Two half rings hold a pair of robot arm links together at a round seam. Yours is the half that takes the screw heads.

The links end in lips that meet face to face. Together they are 5.2 mm wide at their 125 mm crest and widen inward, at 30° a side, to 8.1 mm at a 120 mm neck. The middle of the pair lies 6.1 mm from one link's shoulder, and the shoulders are 13 mm apart. A rubber band closes over the seam, so stay within 148 mm across.

The other half has two M5 threads, 67.5 mm either side of the axis and square to the parting plane. They start 1.25 mm beyond that plane and are 11 mm deep. Each screw pulls 5 kN. The seam must stay shut under 333 N m of bending, while its torque teeth push the lips apart with 7 kN. Yearly need: 15,000.

The half ring wedges the lips together, so its groove copies their 30° flanks. It is 2.5 mm deep and stays 0.5 mm clear of crest and neck, so that only the flanks bear. With 5 kN a screw and friction of 0.15 the lips are pressed together with about 20 kN. The teeth take 7 kN of that, so the seam opens at 13 × 61 / 2 = 400 N m.

The ring is 11.2 mm wide and 148 mm across. I turn it whole from 7075-T6 tube, then slit it. The cut leaves 1.25 mm to the parting plane, so the halves never meet and the screws always pull on the lips.

The screw heads sit in 9 mm pockets, 10 mm from the parting plane, and stay inside the outline. Beside a pocket only about 53 mm² is left: 5000 / 53 = 94 MPa of direct pull, with bending on top. That is why I choose the strong alloy.

The part in build123d (millimetres):

```python
"""Size 4 clamp cap. Half of a V clamp. Its ends have pockets for the screws' heads, or the threads for them."""

import math
from dataclasses import dataclass
from build123d import *

PITCH = {2: 0.4, 3: 0.5, 4: 0.7, 5: 0.8, 6: 1, 8: 1.25}
CLEARANCE = {2: 2.4, 3: 3.4, 4: 4.5, 5: 5.5, 6: 6.6, 8: 8.5}
WALL = 3
BAND = 1.5
WEAR_COLLAR = 1
MOUTH_RELIEF = 0.5
FLANK = 30
LIP_CREST = 2.5
LIP_RISE = 2.5
LIP_GAP = 0.2
NECK_GAIN = 5
CLAMP_WIDTH, CLAMP_GAP, CLAMP_SEAT, CLAMP_INSET, CLAMP_POCKET, CLAMP_THREAD = 11.2, 2.5, 10, 8, 9, 11
BEARING_WIDTH = 7
BEARING_SECTION = 6
PILOT = 2
CAM_STEP = 0.5
CARRIER = 5
CARRIER_LIP = 1.5
PLATE = 2
PILLAR = 18
SPACER = 10
PILLAR_ANGLES = (30, 150, 270)
BRIDGE_ANGLE = 208
OUTPUT_READER_ANGLE = 337
PIN_BOSS = 6
PIN_HEAD = 12
WHEEL_AT = 8.5
WHEEL = 1.2
LINING = 2
SHIM = 1
BRAKE_DISC = 1.5
SHAFT_FLAT = 0.8
RING_HUB = 8.5
RING_SHOULDER = 0.5
CABLE_TUBE_WALL = 2
GROMMET_BRIM = 1
LID_SKIRT = 1.35
CORD_ROOM = 1.15
TONGUE_TOP = LID_SKIRT + CORD_ROOM
TALL_POST = 55
LONG_POST = 50
REAR_POST = 45


def tan(degrees):
    return math.tan(math.radians(degrees))


@dataclass(frozen=True)
class Wave:
    """A wave spring washer with its force at its working height, and how many lie nested."""

    inner: float
    outer: float
    strip: float
    height: float
    newtons: float
    count: int = 1

    @property
    def stack(self):
        return self.height + (self.count - 1) * self.strip


@dataclass(frozen=True)
class Connector:
    """A socket and its plug. Those of one board differ in size or in the place of their key rib, so that no lead fits another's socket."""

    name: str
    length: float
    width: float
    height: float
    key: float
    poles: str
    grams: float
    heavy: int = 0  # power pins


POWER = Connector("Power", 11, 16, 8, 3, "2 power and 2 data poles, 30 A", 2, 2)
MOTOR = Connector("Motor", 11, 16, 8, -3, "3 poles, 30 A", 2, 3)
MOTOR_ENCODER = Connector("Motor encoder", 6, 8, 4, 2, "4 poles, 1 A, code A", 0.3)
OUTPUT_ENCODER = Connector("Output encoder", 6, 8, 4, -2, "4 poles, 1 A, code B", 0.3)
BRAKE = Connector("Brake", 6, 8, 4, 0, "2 poles, 1 A, code C", 0.3)


@dataclass(frozen=True)
class Guide:
    """The sleeve that leads the bus from a drive board into the cable tube."""

    name: str
    seat_r: float  # the board's middle hole, which the plug passes
    tube_bore_r: float  # of the narrowest tube that it goes into
    tie_r: float  # the tie beside it, clear of the encoder ring's hub and with room to draw the plug

    @property
    def brim_r(self):
        return self.seat_r + 1.5


LARGE_GUIDE = Guide("Large lead guide", 9, 7.5, 15.5)


@dataclass(eq=False)
class Size:
    """One size of joint. Its origin is where the side port (+x) meets the axis; the lid is at +z, the output at -z."""

    number: int
    r: float  # barrel
    end: float  # from the origin to the output seam
    seam: float
    rim: float  # lid seat's height on the axis
    slope: float
    crown: float
    lid_edge: float
    post_r: float
    posts: dict  # the lid posts' angles, by their length
    gear: str  # catalogue size and series of the strain wave gear
    gear_r: float
    gear_height: float
    race_height: float
    spline_r: float
    pitch_r: float
    cam_height: float
    bolt_r: float
    output_r: float
    screw: int
    gear_screw: int
    output_screw: int
    z_output: float  # the gear's output face
    flange: float
    web: float
    shaft_r: float
    bore_r: float
    tube_r: float  # the cable tube under the output encoder's ring
    circlip: tuple  # DIN 471: thickness, groove radius
    preload: Wave  # of the shaft's bearings
    clutch: Wave
    stator_r: float
    stack: float
    overhang: float
    gap_r: float
    rotor_r: float
    slots: int
    poles: int
    ring_r: float
    pillar_r: float
    window: float
    wire: float  # of the motor's phases
    bus: Connector
    phases: Connector
    guide: Guide
    motor: tuple  # N m, rpm
    torque: tuple  # N m: the lesser of the motor's steady torque at 75% efficiency and the gear's largest average; the drive's limit, within the gear's repeated peak
    speed: float
    grams: dict
    carrier_angles: tuple = PILLAR_ANGLES  # the carrier's screws, the motor's leads and the output encoder's socket lie between the lid posts
    lead_angle: float = BRIDGE_ANGLE
    output_socket_angle: float = OUTPUT_READER_ANGLE

    def __post_init__(self):
        self.clamped = self.number > 2
        self.inner_r, self.board_r, self.run_r = self.r - WALL, self.r - 9, self.r - 6
        self.mouth_r, self.z_mouth = self.gear_r + MOUTH_RELIEF, WEAR_COLLAR - self.end
        self.peg_r, self.pin_r = (self.mouth_r + self.r) / 2, self.ring_r + PIN_HEAD / 2 + 3
        self.z_top = self.rim + self.r * tan(self.slope) + TONGUE_TOP + 1.5
        self.connectors = {"bore": self.bus, "port": self.bus, "motor": self.phases, "motor encoder": MOTOR_ENCODER, "output encoder": OUTPUT_ENCODER, "brake": BRAKE}
        self.crest_r = self.r - 13
        self.neck_r = self.crest_r - LIP_RISE
        self.throat_r = self.neck_r - WALL
        self.stout_r = self.throat_r - NECK_GAIN
        self.bearing_r, self.track_r, self.hub_r = self.shaft_r + BEARING_SECTION, self.shaft_r + 2.5, self.shaft_r + 1
        self.cam_r, self.carrier_r = self.track_r + CAM_STEP, self.inner_r - MOUTH_RELIEF
        self.tube_body_r = self.tube_r + RING_SHOULDER
        self.tube_bore_r = self.tube_body_r - CABLE_TUBE_WALL
        self.coil_r, self.post_angles = (self.stator_r + self.gap_r) / 2, sum(self.posts.values(), ())
        self.z_gear = self.z_output + self.gear_height
        self.z_race = self.z_gear - self.race_height
        self.z_pilot = self.z_output + PILOT
        self.z_front = self.z_pilot + self.preload.height
        self.z_cam = self.z_front + BEARING_WIDTH + 3
        self.z_web, self.z_tips = self.z_gear + self.web, self.z_race + self.gear_screw
        self.z_stack = self.z_web + 1 + self.overhang
        self.z_hub = self.z_stack - 3.5
        self.z_coils = self.z_stack + self.stack + self.overhang
        self.z_carrier = self.z_coils + 1.5
        self.z_deck = self.z_carrier + CARRIER
        self.z_rear = self.z_deck - CARRIER_LIP - BEARING_WIDTH
        self.z_pin = self.z_deck + PIN_BOSS
        self.z_wheel = self.z_deck + WHEEL_AT
        self.z_disc = self.z_wheel - LINING - BRAKE_DISC
        self.z_flats, self.flat_r = self.z_disc - 0.5, self.shaft_r - SHAFT_FLAT
        self.z_clip = self.z_wheel + WHEEL + self.clutch.stack + SHIM
        self.z_plate = self.z_deck + PILLAR + PLATE
        self.z_under = self.z_output - self.flange
        self.z_tube, self.z_anchor = self.z_under + 1, self.z_under - GROMMET_BRIM
        self.z_tube_end = self.z_plate + RING_HUB
        self.z_board = self.z_plate + SPACER


SIZE_4 = Size(
    number=4, r=75.5, end=81.5, seam=13, rim=53, slope=19.5, crown=89, lid_edge=12,
    post_r=63, posts={TALL_POST: (30, 330), LONG_POST: (90, 270), REAR_POST: (150, 210)},
    gear="32 high torque", gear_r=71, gear_height=48, race_height=28, spline_r=56, pitch_r=40.6, cam_height=14,
    bolt_r=66, output_r=47, screw=5, gear_screw=40, output_screw=16, z_output=-72, flange=8, web=5,
    shaft_r=15, bore_r=12, tube_r=11, circlip=(1.5, 14.3), preload=Wave(35, 41.6, 0.5, 2, 75), clutch=Wave(30.3, 42, 0.5, 1.5, 95, 3),
    stator_r=57.5, stack=25, overhang=6.5, gap_r=43.5, rotor_r=36, slots=24, poles=28,
    ring_r=30, pillar_r=52, window=20, wire=2.6, bus=POWER, phases=MOTOR, guide=LARGE_GUIDE,
    motor=(4.3, 2100), torque=(281, 333), speed=120,
    grams=dict(race=1130, spline=1380, flexspline=180, cam=410, stator=549, coils=370, rotor=367, bearing=26, ring=50),
    carrier_angles=(60, 180, 300), lead_angle=194, output_socket_angle=342,
)
FLIP = Rot(180, 0, 0)


def profile(*points, plane=Plane.XZ):
    """A closed outline through (r, z) points. A third number rounds that corner or, if negative, chamfers it."""
    with BuildSketch() as outline:
        Polygon(*[p[:2] for p in points], align=None)
        for r, z, size in (p for p in points if len(p) == 3):
            corner = outline.vertices().sort_by_distance((r, z, 0))[0]
            if size > 0:
                fillet(corner, size)
            else:
                chamfer(corner, -size)
    return plane * outline.face()


def drilled(d, depth):
    """A hole along -z, with the drill's point beyond its depth."""
    return Solid.revolve(profile((0, 0), (0, -depth - d / 2 / tan(59)), (d / 2, -depth), (d / 2, 0)), 360, Axis.Z)


def tapped(d, depth):
    """A blind thread along -z, drilled two pitches deeper."""
    return drilled(d - PITCH[d], depth + 2 * PITCH[d]) + Solid.make_cylinder(d / 2, depth, Plane.XY.offset(-depth))


def clamp_screws(s):
    """The seats of a clamp's two tangential screws."""
    return [Pos(side * (s.r - CLAMP_INSET), CLAMP_SEAT, 0) * Rot(-90, 0, 0) for side in (-1, 1)]


s = SIZE_4
threaded = False

half, inner, root = CLAMP_WIDTH / 2, s.neck_r + 0.5, s.crest_r + 0.5
wide, narrow = (LIP_GAP / 2 + LIP_CREST + (s.crest_r - r) * tan(FLANK) for r in (inner, root))
with BuildPart() as clamp:
    revolve(profile(
        (inner, -half), (s.r - BAND, -half, -0.3), (s.r - BAND, half, -0.3), (inner, half),
        (inner, wide), (root, narrow), (root, -narrow), (inner, -wide),
    ), revolution_arc=180)
    split(bisect_by=Plane.XZ.offset(-CLAMP_GAP / 2), keep=Keep.BOTTOM)
    if threaded:
        with Locations([seat * Pos(0, 0, CLAMP_GAP / 2 - CLAMP_SEAT) * FLIP for seat in clamp_screws(s)]):
            add(tapped(5, CLAMP_THREAD), mode=Mode.SUBTRACT)
    else:
        with Locations(clamp_screws(s)):
            Cylinder(CLEARANCE[5] / 2, s.r, mode=Mode.SUBTRACT)
        with BuildSketch(Plane.XZ.offset(-CLAMP_SEAT)):
            with Locations((-s.r, 0), (s.r, 0)):
                SlotCenterToCenter(2 * CLAMP_INSET, CLAMP_POCKET)
        extrude(amount=-s.r, mode=Mode.SUBTRACT)

result = clamp.part
```
